The laser scanner on a robot vacuum turns at 300 rpm. Design the rotor that carries its optics. Zero is the lower face of its ball bearing, on the axis; z up, in mm.

Bearing: 20 × 32 × 7, inner ring fixed; the outer ring (24.2 to 32 across) carries the rotor. A round belt, 1.5 thick, comes at z 4 from a motor pulley with a groove radius of 3.3, turning at 2,100 rpm.

The optics sit at z 9 on two screws (2.2) at (±13, 17.5). A fixed coil, 14 across, faces theirs on the axis. A hood with an inner radius of 28.9 at its foot also stands at z 9, on screws at (±22, 0).

A fixed light fork at radius 27 reads angle and zero position. Its slot is 3 wide and runs from z −2 to its top at 0.8. Ribs on the fixed base pass under the same radius, and rise to z −1.6.

Fixed posts leave a radius of 32. 60,000 a year.

The belt ratio comes first: 2,100 / 300 = 7. Measured to the belt's middle, 7 × (3.3 + 0.75) − 0.75 gives a groove radius of 27.6, and I make it 27.55.

One ABS moulding joins everything that must run true to the bearing. A 2 mm deck, 61 mm across, lies from z 7 to 9. Under it a 32.2 mm bore takes the outer ring, with room for adhesive, so no press fit distorts a thin bearing. The deck's central hole is 28 mm, which leaves a shoulder on the outer ring only and room for the coils.

The belt's groove is on an outer skirt. Below that hang 15 teeth at radius 27, 1.3 mm thick in the 3 mm slot. Fourteen are 5 mm wide, and one is 2.2 mm, to mark zero. They reach z −1.3, 0.7 mm above the slot's floor and 0.3 mm above the base's ribs, so they can't be made longer.

A low rim on the deck centres the hood with 0.15 mm of play. Four holes take the screws from below.

The part in build123d (millimetres):

```python
"""Turntable. Deck, belt groove, bearing seat and the teeth that the interrupter counts.
Heights count from the robot's floor: the bearing's lower face, the brief's zero, is at z 66 here."""

import math
from build123d import *

DRAFT = 0.6
LEAD = 0.3
SMALL_CLEAR = 2.4
COVE = 1
HEAD_R = 30.5
BEARING_LOW = 66
DECK_LOW = 73
DECK_TOP = 75
BELT_Z = 70
BIG_PULLEY = 27.55
HOOD_SCREWS = [(22, 0), (-22, 0)]
OPTICS_SCREWS = [(13, 17.5), (-13, 17.5)]
TICKS, TICK_R, TICK_W, INDEX_W = 15, 27, 5, 2.2  # one tooth is narrow, and marks the head's zero
CUT = Mode.SUBTRACT


def lean(height):
    return rise(height, DRAFT)


def rise(run, angle):
    return run * math.tan(math.radians(angle))


def discs(d, *centres):
    with BuildSketch() as sketch:
        with Locations(*(centres or [(0, 0)])):
            Circle(d / 2)
    return sketch.sketch


def block(x0, x1, y0, y1, r=0, grow=0):
    with BuildSketch() as sketch:
        with Locations(((x0 + x1) / 2, (y0 + y1) / 2)):
            size = (abs(x1 - x0) + 2 * grow, abs(y1 - y0) + 2 * grow)
            RectangleRounded(*size, r) if r else Rectangle(*size)
    return sketch.sketch


def plate(w, h, at=(0, 0), r=0):
    return block(at[0] - w / 2, at[0] + w / 2, at[1] - h / 2, at[1] + h / 2, r)


def outline(*corners):
    """A polygon; a corner's third number is its radius."""
    points = [c[:2] for c in corners]
    turn = sum(a[0] * b[1] - a[1] * b[0] for a, b in zip(points, points[1:] + points[:1]))
    with BuildSketch() as sketch:
        Polygon(*(points if turn > 0 else points[::-1]), align=None)
        for x, y, r in (c for c in corners if len(c) == 3):
            fillet(sketch.vertices().sort_by_distance((x, y, 0))[0], r)
    return sketch.sketch


def pad(sketch, start, end, draft=DRAFT, on=Plane.XY, mode=Mode.ADD):
    """Extrudes a sketch from one level to another, narrowing by the draft."""
    way = on.z_dir * math.copysign(1, end - start)
    faces = [on.offset(start) * face for face in sketch.faces()]
    extrude([f if f.normal_at().dot(way) > 0 else -f for f in faces], amount=abs(end - start), dir=way, taper=draft, mode=mode)


def holes(d, centres, mouth, end, on=Plane.XY, lead=LEAD, taper=False):
    """Cored holes with a lead-in."""
    way = math.copysign(1, end - mouth)
    entry = [(d / 2 + lead, mouth), (d / 2, mouth + way * lead)] if lead else [(d / 2, mouth)]
    pin = Solid.revolve(Plane.XZ * outline((0, mouth), *entry, (d / 2 - taper * lean(abs(end - mouth) - lead), end), (0, end)).faces()[0], 360, Axis.Z)
    add([on.location * Pos(*c) * pin for c in centres], mode=CUT)


def turned(*corners, at=(0, 0), mode=Mode.ADD):
    """Revolves a section of (radius, z) about an upright axis."""
    revolve(Pos(*at) * (Plane.XZ * outline(*corners)), Axis((*at, 0), (0, 0, 1)), mode=mode)


ORIGIN = [(0, 0)]


def groove(r):
    return [(r + 1.5, BELT_Z - 1.6), (r, BELT_Z - 0.5), (r, BELT_Z + 0.5), (r + 1.5, BELT_Z + 1.6)]


low, r = BELT_Z - 2.7, BIG_PULLEY
with BuildPart() as table:
    turned((14, DECK_TOP), (HEAD_R, DECK_TOP), (HEAD_R, DECK_LOW), (r + 1.5, DECK_LOW), *groove(r)[::-1], (r + 1.5, low),
           (r - 1.5, low), (r - 1.6, DECK_LOW, COVE), (18.1, DECK_LOW, COVE), (18, BEARING_LOW), (14, BEARING_LOW))
    holes(32.2, ORIGIN, BEARING_LOW, DECK_LOW, taper=True)  # bearing 6804, bonded
    pad(Sketch([(Rot(0, 0, 360 / TICKS * k) * plate(1.3, TICK_W if k else INDEX_W, (TICK_R, 0))).face() for k in range(TICKS)]), low, low - 2.6)
    pad(discs(2 * HEAD_R - 3.5) - discs(2 * HEAD_R - 5.9), DECK_TOP, DECK_TOP + 1.5, 2)
    holes(SMALL_CLEAR, HOOD_SCREWS + OPTICS_SCREWS, DECK_LOW, DECK_TOP, lead=0)

result = table.part
```
